- Cushion on the lower plate of a prosthetic hand. The wearer's palm pushes on it to close the fingers.
- Datum: middle of the plate's rear edge, at the bottom of its trough, X toward the fingers.
- The trough has a radius of 86 mm about X and is 64 mm across. It runs straight for 34.5 mm from the datum, then rises. Its rear edge is rounded by 1.2 mm.
- Air holes of 3 mm in the plate lie in rows 7, 14.8, 22.6 and 30.4 mm from the datum, with 5, 6, 5 and 6 holes, 9 mm apart and centred. They must stay open.
- The space from the trough's bottom up to the lining over the hand is 47 mm. The heel of the reference hand is 40 mm thick.
- Load: 88 N spread over the pad, thousands of times, and 200 N at most.
- Sweat. 30 a year.

The gap sets the thickness: 47 mm less a 40 mm hand leaves 7 mm. I use 6 mm firm foam, so the hand still slides in. Another thickness can be cut for another wearer at the fitting.

The pad covers the straight part of the trough, from 1.5 mm ahead of the rear edge to where the floor begins to rise. That makes it 33 mm long. Across, it spans 40° of the 86 mm radius, or 60 mm. Less its holes it has about 1600 mm², so 200 N presses with 0.12 MPa on average.

Its 22 holes are 4.5 mm wide over the plate's 3 mm ones, so a pad glued in slightly off its place still leaves them open.

It is cut and pierced flat from sheet, then bent into the shallow trough as it is glued.

The model, in build123d:

```python
"""Palm pad, drawn upside down: the face glued to the plate is on top. The origin is that face's rear corner, at one side of the pad and 1.5 mm ahead of the plate's rear edge; X runs toward the fingers."""

import math
from build123d import *

DISH_X = 50.5
DISH_R = 86
VENT_PITCH = 9
VENT_FROM = 23
VENT_ROWS = (5, 6, 5, 6, 5)
FOAM_T = 2
PALM_PAD_T, PALM_PAD_X, PALM_PAD_WRAP, PAD_VENT_D = 6, 17.5, 40, 4.5  # it leaves 41 mm for the heel of the hand; its thickness is chosen at the fitting


def plate_vents():
    row = VENT_PITCH * math.sin(math.radians(60))
    return [(VENT_FROM + i * row, (j - (count - 1) / 2) * VENT_PITCH) for i, count in enumerate(VENT_ROWS) for j in range(count)]


def wing(radius, wrap, thickness=FOAM_T):
    """The curved section of the pad, from one side to the other. It starts level at the origin."""
    with BuildSketch(mode=Mode.PRIVATE) as section:
        with BuildLine():
            outer = CenterArc((0, -radius), radius, 90, -wrap)
            inner = CenterArc((0, -radius), radius - thickness, 90, -wrap)
            Line(outer @ 0, inner @ 0)
            Line(outer @ 1, inner @ 1)
        make_face()
    return section.sketch


def pad_vents():
    """The plate's vents that the pad lies on: how far each is from the pad's rear edge, and at what angle from its side."""
    return [(x - PALM_PAD_X, PALM_PAD_WRAP / 2 + math.degrees(math.asin(y / DISH_R))) for x, y in plate_vents() if x < DISH_X]


section = Plane.YZ * wing(DISH_R, PALM_PAD_WRAP, PALM_PAD_T)
with BuildPart() as pad:
    extrude(section, DISH_X - PALM_PAD_X, dir=(1, 0, 0))
    with Locations(*[Pos(x, 0, -DISH_R) * Rot(-angle, 0, 0) * Pos(0, 0, DISH_R) for x, angle in pad_vents()]):
        Hole(PAD_VENT_D / 2, 2 * PALM_PAD_T)

result = pad.part
```
